- Holds a drone's battery plug and two antennas at the tail. The crew plugs a pack in from behind before each flight. 3,000 a year.
- Datum: midway between two posts, on the lower plate; x right, y forward, z up.
- Posts: 6 mm across, 25 mm high, at x ±9.25.
- Upper plate: z 25 to 26.2, rear edge at y -5; it must hook in under the holder. The lower plate ends at y -5 too.
- XT90 plug: 21 x 10.2 x 27 mm, two corners chamfered on its minus side, which goes left. Two 5.4 mm leads come over the upper plate; their pull must not reach the solder.
- Video antenna jack: 6.35 mm thread, hexagon flange 8 mm across flats; it must not turn when the antenna is screwed on, to the rear.
- Control antenna: crosswise bar, 3.8 mm across and 35 mm long.
- Outdoors, hard landings.

The plug and the control antenna are held by squeeze, so the material must give: TPU, moulded upright, with one slide for the plate's groove and the jack's pocket. Lips and antenna seats are undercut, but soft enough to strip off the tool.

Two sleeves slip over the posts. Lips at z 26.4 reach over the plate's rear edge with 0.2 mm to spare.

The plug lies tilted 35 degrees, mouth up and to the rear, where a hand reaches it over the antenna. Its pocket is 0.2 mm narrower a side, and chamfered on the left only, so the plug fits one way round. Two lips 2.2 mm thick keep it down. Slots in the floor take a cable tie round both leads, which carries their pull.

A hexagon pocket, 7.9 mm across flats, stops the jack turning. The control antenna snaps up through a 2.6 mm throat into 3.4 mm seats, which squeeze its 3.8 mm bar.

The model, in build123d:

```python
"""Tail holder."""

import math
from build123d import *

TOP_T = 1.2
GAP = 25
CENTRE_MIN = (Align.CENTER, Align.CENTER, Align.MIN)
TAIL_POST = (9.25, -119.5)
POST_OD, SLEEVE_D, HOLDER_HALF, HOLDER_WALL, HOLDER_DRAFT = 6, 9.6, 13.6, 2.6, 0.6
HOLDER_BACK, HOLDER_END, HOLDER_LIP, HOLDER_NOTCH, LEAD_CHANNEL = -5.3, -27, -3.3, 10, 13.6
HOLDER_GROOVE = GAP + TOP_T + 0.2  # the underside of its lips over the top plate
LEAD_FLOOR = HOLDER_GROOVE + 2.7
PLUG_W = 21
PLUG_T = 10.2
PLUG_L = 27
PLUG_CAP = 7
PLUG_CAP_W = 15
PLUG_GRIP = 0.2
PLUG_AT, PLUG_TILT = (-14, LEAD_FLOOR + 5.6), 35
PLUG_LIP_T, PLUG_LIP_L, PLUG_LIP_GAP = 2.2, 15, 18.4  # two lips lie over the plug's edges, and part toward its mouth
SHELF_L, SHELF_W = 21, 19  # it runs on under the plug
TIE_W = 2.5
TIE_T = 1
TIE_HALF = 5.6
TIE_Y = -10
SMA_D = 6.35
SMA_AF = 8
SMA_FLANGE = 2
SMA_Y, SMA_Z, SMA_WALL_Z, SMA_RIB, SMA_GRIP = -23.4, 14, 7, 13.5, 0.1  # its flange lies in a hexagon pocket of the rear wall
DIPOLE_AT = (-21.5, 4)
DIPOLE_SEAT = 3.4
DIPOLE_THROAT = 2.6


def both_sides(*points):
    return [(side * x, y) for x, y in points for side in (1, -1)]


def plug_plane(offset=0):
    """Across the battery plug: x to the side, y along it toward the leads, z out of its upper face."""
    tilt = math.radians(PLUG_TILT)
    return Plane((0, *PLUG_AT), x_dir=(1, 0, 0), z_dir=(0, math.sin(tilt), math.cos(tilt))).offset(offset)


def by_plug(along, out):
    """y and z of a point so far along the plug from its cap, and so far out toward its upper face."""
    return tuple(plug_plane().from_local_coords((0, -along, out)))[1:]


def plug_section(w, t, cut):
    """As on every XT90, the square side is plus and the chamfered side minus: plus lies on the right."""
    return [(w / 2, t / 2), (cut - w / 2, t / 2), (-w / 2, t / 2 - cut), (-w / 2, cut - t / 2), (cut - w / 2, -t / 2), (w / 2, -t / 2)]


def plug_body(length, grip=0):
    """The XT90's outside, along -y from the cap's end; narrower by grip a side, it is the plug's pocket."""
    with BuildPart() as body:
        for y, w in ((0, PLUG_CAP_W), (PLUG_CAP, PLUG_W), (length, PLUG_W)):
            with BuildSketch(Plane.XZ.offset(y)):
                Polygon(*plug_section(w - 2 * grip, PLUG_T, 2), align=None)
        loft(ruled=True)
    return body.part


def holder_underside():
    """The room under the plug's shelf, less the wall that carries the antenna's jack."""
    front, under = HOLDER_BACK - HOLDER_WALL, -PLUG_T / 2 - HOLDER_WALL
    knee = by_plug((HOLDER_GROOVE - by_plug(0, under)[1]) / math.sin(math.radians(PLUG_TILT)), under)
    far = by_plug(2 * SHELF_L, under)
    with BuildPart() as room:
        with BuildSketch():
            with Locations((0, front)):
                Rectangle(2 * (HOLDER_HALF - HOLDER_WALL), 30, align=(Align.CENTER, Align.MAX))
        extrude(amount=2 * GAP, taper=HOLDER_DRAFT)
        with BuildSketch(Plane.YZ):
            Polygon((far[0], 0), (0, 0), (0, HOLDER_GROOVE), knee, far, align=None)
        extrude(amount=HOLDER_HALF, both=True, mode=Mode.INTERSECT)
        with BuildSketch(Plane.XY.offset(SMA_WALL_Z)):
            with Locations((0, SMA_Y - HOLDER_WALL + 0.1)):
                Rectangle(2 * HOLDER_HALF, HOLDER_WALL - 0.4, align=(Align.CENTER, Align.MIN))
                Rectangle(SMA_RIB, HOLDER_WALL + SMA_FLANGE - 0.2, align=(Align.CENTER, Align.MIN))
        extrude(amount=2 * GAP, taper=-HOLDER_DRAFT, mode=Mode.SUBTRACT)
    return room.part


def holder_notch():
    """The jack and both coaxial leads go in between the sleeves."""
    with BuildPart() as notch:
        with BuildSketch():
            with Locations((0, HOLDER_BACK - HOLDER_WALL - 1)):
                Trapezoid(HOLDER_NOTCH, 2 * SLEEVE_D, 91, align=(Align.CENTER, Align.MIN))
        extrude(amount=HOLDER_GROOVE)
    return notch.part


def jack_pocket(length):
    """The hole for the SMA jack, and so much of the hexagon that keys its flange."""
    with BuildPart() as pocket:
        with BuildSketch(Plane.XZ.offset(-SMA_Y)):
            with Locations((0, SMA_Z)):
                RegularPolygon((SMA_AF - SMA_GRIP) / 2, 6, major_radius=False, rotation=30)
        extrude(amount=-length)
        with Locations(Location((0, SMA_Y, SMA_Z), (90, 0, 0))):
            Cylinder(SMA_D / 2 + 0.05, HOLDER_WALL + 0.2, align=CENTRE_MIN)
    return pocket.part


top, under = PLUG_T / 2 + PLUG_LIP_T, -PLUG_T / 2 - HOLDER_WALL
crest, shelf = by_plug(PLUG_LIP_L, top), [by_plug(along, out) for along, out in ((0, under), (0, -PLUG_T / 2), (SHELF_L, -PLUG_T / 2), (SHELF_L, under))]
underside, notch, pocket = holder_underside(), holder_notch(), plug_plane().location * plug_body(2 * PLUG_L, PLUG_GRIP)
with BuildPart() as channel:  # for the leads, and on between the lips
    with BuildSketch(Plane.XY.offset(LEAD_FLOOR)):
        right = [(PLUG_LIP_GAP / 2, 2 * HOLDER_END), (PLUG_LIP_GAP / 2 - 0.2, crest[0] - 2), (LEAD_CHANNEL / 2, by_plug(0, top)[0] - 2), (LEAD_CHANNEL / 2, 0)]
        Polygon(*right, *[(-x, y) for x, y in reversed(right)], align=None)
    extrude(amount=GAP, taper=-HOLDER_DRAFT)
    split(bisect_by=plug_plane(-PLUG_T / 2), keep=Keep.TOP)
    with BuildSketch(Plane.XY.offset(GAP)):
        with Locations((0, HOLDER_BACK)):
            Rectangle(LEAD_CHANNEL - 0.1, SLEEVE_D, align=(Align.CENTER, Align.MIN))
    extrude(amount=LEAD_FLOOR - GAP + 0.5, taper=-HOLDER_DRAFT)
with BuildPart() as holder:
    with BuildSketch():
        with Locations((0, HOLDER_END / 2)):
            Rectangle(2 * HOLDER_HALF, -HOLDER_END)
        with Locations(*both_sides((TAIL_POST[0], 0))):
            Circle(SLEEVE_D / 2)
    extrude(amount=crest[1], taper=HOLDER_DRAFT)
    with BuildSketch(Plane.YZ) as side:  # it reaches over the top plate's end, and rises with the plug
        brow = by_plug((by_plug(0, top)[0] - HOLDER_LIP + 0.3) / math.cos(math.radians(PLUG_TILT)), top)
        heel = by_plug(PLUG_LIP_L, -PLUG_T / 2)
        Polygon((heel[0], 0), (SLEEVE_D, 0), (SLEEVE_D, GAP), (HOLDER_BACK, GAP), (HOLDER_BACK, HOLDER_GROOVE), (HOLDER_LIP, HOLDER_GROOVE + 0.1), brow, crest, heel, align=None)
        fillet([v for v in side.vertices() if v.Y > LEAD_FLOOR and v.X > HOLDER_END], 2)
    extrude(amount=2 * HOLDER_HALF, both=True, mode=Mode.INTERSECT)
    with BuildSketch(Plane.YZ):
        Polygon(*shelf, align=None)
    extrude(amount=SHELF_W / 2, both=True)
    add([underside, notch, channel.part, pocket, jack_pocket(2 * SMA_FLANGE)], mode=Mode.SUBTRACT)
    with Locations(*both_sides((TAIL_POST[0], 0))):
        Cylinder(POST_OD / 2, GAP, align=CENTRE_MIN, mode=Mode.SUBTRACT)
    with Locations(*[(x, y, HOLDER_GROOVE) for x, y in both_sides((TIE_HALF + TIE_T / 2, TIE_Y))]):
        Box(TIE_T + 0.2, TIE_W + 0.5, LEAD_FLOOR - HOLDER_GROOVE, align=CENTRE_MIN, mode=Mode.SUBTRACT)
    with BuildSketch(Plane.YZ):  # the T antenna snaps in from below, and both seats squeeze it
        y, z = DIPOLE_AT
        with Locations(DIPOLE_AT):
            Circle(DIPOLE_SEAT / 2)
        Polygon((y - DIPOLE_THROAT / 2 - 1, 0), (y + DIPOLE_THROAT / 2 + 1, 0), (y + DIPOLE_THROAT / 2, z - 1.6), (y + DIPOLE_THROAT / 2, z),
                (y - DIPOLE_THROAT / 2, z), (y - DIPOLE_THROAT / 2, z - 1.6), align=None)
    extrude(amount=2 * HOLDER_HALF, both=True, mode=Mode.SUBTRACT)

result = holder.part
```
